The green button of a machine switch pushes a sliding contact carrier 4 mm inward and stays in with it while the motor runs. Datum: the button's axis on the front wall, z outward.

- Guide: a bush from z 13 back to z -2.7, with a 5.5 mm square hole that narrows slightly inward.
- Well round the bush: 22.6 x 39 mm, open at z 7.8, floor at z 0.
- Rubber boot over the button: 22.4 x 34.4 mm inside, roof at z 19.5.
- Carrier: its face is at z -5.6 at rest. A slot there, 2.3 mm wide and 1.5 mm deep, opens to 3.1 mm behind, between springy jaws.
- The button must follow the carrier both ways, and pull off for service.
- Push: 26 N in use, 100 N at worst.
- Used with gloves, outdoors; 50,000 a year.

I mould it in PA6 V0, which slides well and lets a small barb survive snapping in. The cap is 20 x 31 mm for a gloved thumb, with 1.5 mm walls, and just reaches the boot's roof.

The push goes down a cross-shaped stem, which keeps the section thin. It has about 0.4 mm of play in the square hole. At its narrow end the cross still has 9.9 mm², so 100 N gives 10 MPa. The end face is worse off: the carrier's slot runs right across under two of the four arms, and the other two bear beside it on 2 x 1.2 x 1.2 mm = 2.9 mm². There 100 N gives about 35 MPa, which moist PA6, yielding near 45 MPa, still bears, but with little to spare; the 26 N of use gives 9 MPa. The hollow cap clears the bush by 1 mm when the button is fully in, so the carrier ends the stroke and not the button.

A flange, 21.8 x 38.2 mm, runs in the well and steadies the cap. The mould parts and is gated there.

At the stem's end a 2.2 mm tang carries a 3 mm barb that snaps behind the jaws. The stem's shoulder pushes and the barb only pulls. Its back is bevelled, so a firm tug frees the button.

The model, in FreeCAD:

```python
"""Start button."""

import FreeCAD as App
import Part
from FreeCAD import Vector
from math import radians, tan

DRAFT = 0.6
PLAY = 0.2
WALL = 2.5
SEAM = 49
FRONT_Z = 27.5
GUIDE_TOP = 7.8
WELL_W = 22.6
WELL_H = 39
WELL_R = 6
STEM = 5
BUTTON_X, BUTTON_W, BUTTON_H, BUTTON_R, BUTTON_WALL = 13.5, 20, 31, 2.5, 1.5
START_TOP = 19.5
STROKE, STOP_STROKE, TANG_W, TANG_T, TANG_L, BARB_W = 4, 5.3, 2.2, 1.1, 1.5, 3
PIVOT_X = 6
PIVOT_Z = 7
ROCKER_END = 2.6
LEVERAGE = (BUTTON_X - PIVOT_X) / PIVOT_X
STEM_END = PIVOT_Z + LEVERAGE * STROKE / 2 - ROCKER_END / 2 - STOP_STROKE
MODULE_IN = WALL + (SEAM - FRONT_Z) * tan(radians(DRAFT))


def outline(w, h, r, z):
    """Wire of a rectangle centred on the z axis, with rounded corners if r is not 0."""
    x, y = w / 2 - r, h / 2 - r
    corners = [Vector(x, y, z), Vector(-x, y, z), Vector(-x, -y, z), Vector(x, -y, z)]
    if not r:
        return Part.makePolygon(corners + corners[:1])
    arcs = [Part.makeCircle(r, c, Vector(0, 0, 1), 90 * i, 90 * (i + 1)) for i, c in enumerate(corners)]
    edges = []
    for arc, following in zip(arcs, arcs[1:] + arcs[:1]):
        edges += [arc, Part.makeLine(arc.Vertexes[-1].Point, following.Vertexes[0].Point)]
    return Part.Wire(edges)


def block(w, h, r, z0, z1):
    """Rounded rectangle at z0, narrowing by the draft toward z1."""
    inset = abs(z1 - z0) * tan(radians(DRAFT))
    end = outline(w - 2 * inset, h - 2 * inset, r - inset if r else 0, z1)
    return Part.makeLoft([outline(w, h, r, z0), end], True, True)


def cross(span, z0, z1):
    return block(span, 1.7, 0, z0, z1).fuse(block(1.7, span, 0, z0, z1)).removeSplitter()


def button_foot(button, shoulder, roof):
    """Flange, hollow and cross-shaped stem."""
    flange = GUIDE_TOP - BUTTON_WALL
    button = button.fuse(block(WELL_W - 0.8, WELL_H - 0.8, WELL_R, flange, GUIDE_TOP)).removeSplitter()
    button = button.cut(block(BUTTON_W - 2 * BUTTON_WALL, BUTTON_H - 2 * BUTTON_WALL, 1.2, flange, shoulder))
    return button.fuse(cross(STEM + PLAY, roof, -MODULE_IN - STEM_END)).removeSplitter()


button = block(BUTTON_W, BUTTON_H, BUTTON_R, GUIDE_TOP - BUTTON_WALL, START_TOP)
button = button.makeFillet(1, [e for e in button.Edges if e.CenterOfMass.z > START_TOP - 0.01])
button = button_foot(button, START_TOP - BUTTON_WALL, START_TOP - BUTTON_WALL)
end = -MODULE_IN - STEM_END  # barbed to the carrier, so that it stays in while the motor runs
side = [(TANG_W / 2, end), (TANG_W / 2, end - TANG_L), (BARB_W / 2, end - TANG_L - 0.3), (0.8, end - TANG_L - 2.3)]
points = [Vector(x, -TANG_T / 2, z) for x, z in side + [(-x, z) for x, z in reversed(side)]]
tang = Part.Face(Part.makePolygon(points + points[:1])).extrude(Vector(0, TANG_T, 0))

result = button.fuse(tang).removeSplitter()
Part.show(result)
```
